Design the push handle of a lift table. It stands on two steel feet 340 mm apart, whose shoulders are 175 mm above the floor and whose spigots, 20.6 mm in diameter and 22 mm long, fit into its legs. The deck travels up and down past the legs, its edge 38 mm from their axes, and 25 mm must stay free for fingers. The top is gripped 750 to 950 mm above the floor and pushed with up to 400 N. A bracket for a release lever sits inside one top corner, and two cable clips on that leg. It is handled daily indoors; 2,000 a year.

The finger gap limits the legs to 26 mm outside, and the spigots ask for a bore of about 21 mm. A 25 x 2 mm tube fits both and leaves 25.5 mm to the deck.

Pushed at the top, each leg is a cantilever: 200 N x 652 mm = 130 Nm at the foot, or 169 MPa on a modulus of 770 mm³. S355 has twice that.

The whole handle is one tube with four bends of 50 mm radius, two diameters, which a CNC bender makes without flattening the tube. The legs rise straight to 672 mm, then lean 12° towards the user. This carries the grip 33 mm further from the deck, so knuckles have nearly 59 mm. The top is 840 mm above the floor.

It is chromed after welding, so the joints are covered too.

The part in FreeCAD (millimetres):

```python
"""Handle."""

import math

import FreeCAD as App
import Part
from FreeCAD import Vector

SEAT_Z = 161
HANDLE_D, HANDLE_WALL, HANDLE_X, HANDLE_Y, HANDLE_R = 25, 2, 170, -38, 50  # its legs stand a finger's 25 mm clear of the deck
KINK_Z, LEAN, LEAN_L = 672, 12, 159
FOOT_H = 14
HANDLE_TOP = Vector(
    0,
    HANDLE_Y - LEAN_L * math.sin(math.radians(LEAN)),
    KINK_Z + LEAN_L * math.cos(math.radians(LEAN)),
)
HANDLE_SIDE = [Vector(0, HANDLE_Y, SEAT_Z + FOOT_H), Vector(0, HANDLE_Y, KINK_Z), HANDLE_TOP]
HANDLE_PATH = [p - Vector(HANDLE_X, 0, 0) for p in HANDLE_SIDE] + [p + Vector(HANDLE_X, 0, 0) for p in HANDLE_SIDE[::-1]]


def rounded_path(points, radius):
    """A polyline in space with an arc at each inner corner."""
    edges = []
    start = points[0]
    for before, corner, after in zip(points, points[1:], points[2:]):
        u = (corner - before).normalize()
        v = (after - corner).normalize()
        half = u.getAngle(v) / 2
        setback = radius * math.tan(half)
        arc_start = corner - u * setback
        arc_mid = corner + (v - u).normalize() * (radius / math.cos(half) - radius)
        arc_end = corner + v * setback
        edges.append(Part.LineSegment(start, arc_start).toShape())
        edges.append(Part.Arc(arc_start, arc_mid, arc_end).toShape())
        start = arc_end
    edges.append(Part.LineSegment(start, points[-1]).toShape())
    return Part.Wire(edges)


def sweep_circle(path, radius):
    """A solid round bar along the path."""
    profile = Part.Wire([Part.makeCircle(radius, HANDLE_PATH[0])])
    return path.makePipeShell([profile], True, False)


path = rounded_path(HANDLE_PATH, HANDLE_R)

result = sweep_circle(path, HANDLE_D / 2).cut(sweep_circle(path, HANDLE_D / 2 - HANDLE_WALL))
Part.show(result)
```
